Three places in every servo need this part, 90,000 a year in all: it holds the end of a fixed, hardened gear pin, 1.5 mm in diameter, in a moulded nylon boss 4.8 mm across. The pin reaches at least 1.7 mm in and pushes sideways with up to 160 N at stall. In two of the places the part comes down over a standing pin that the assembler cannot see, and a greased steel gear turns 0.1 mm from its open face; the boss offers a hole up to 3 mm in diameter and 1.9 mm deep.

Set straight into nylon, the pin would press with 160 / (1.5 × 1.7) = 63 MPa and work its hole loose. A bush 3 mm across and 2 mm long, with 1.9 mm of it in the boss and 1.6 mm of that clear of the foot's chamfer, brings that down to 160 / (3 × 1.6) = 33 MPa.

I turn it from brass C360 bar, which cuts quickly at this number and takes a knurl. The knurl stands 0.1 mm over the hole in the nylon, so it bites as the bush is pressed in. A 0.3 mm chamfer at the foot starts it straight.

A bore of 1.5 mm, the pin's own size, would leave no play for slipping over a pin unseen. I make it 1.515 mm and have it reamed to between 1.51 and 1.52 mm, which gives the pin 0.01 to 0.02 mm of play. Its mouth opens at 90° to 2.1 mm, so it catches a pin that stands up to 0.3 mm off centre and leads it in. The flat ring left round the mouth gives the gear a metal face to run against instead of nylon.

The part in CadQuery (millimetres):

```python
"""Pin bush, standing on its foot with the open mouth up. Its knurl stands 0.1 over the hole in the nylon; drawn smooth."""

import cadquery as cq

LEAD_IN = 0.3
PIN_D = 1.5
PIN_PLAY = 0.015  # the bore slips over a standing pin: ream to 1.51 to 1.52
BUSH_D = 3
BUSH_L = 2
BUSH_MOUTH_D = 2.1

result = (
    cq.Workplane("XY")
    .circle(BUSH_D / 2)
    .extrude(BUSH_L)
    .faces("<Z")
    .edges()
    .chamfer(LEAD_IN)
    .faces(">Z")
    .workplane()
    .cskHole(PIN_D + PIN_PLAY, BUSH_MOUTH_D, 90)  # its mouth finds the pin as the bush comes down over it
)
```
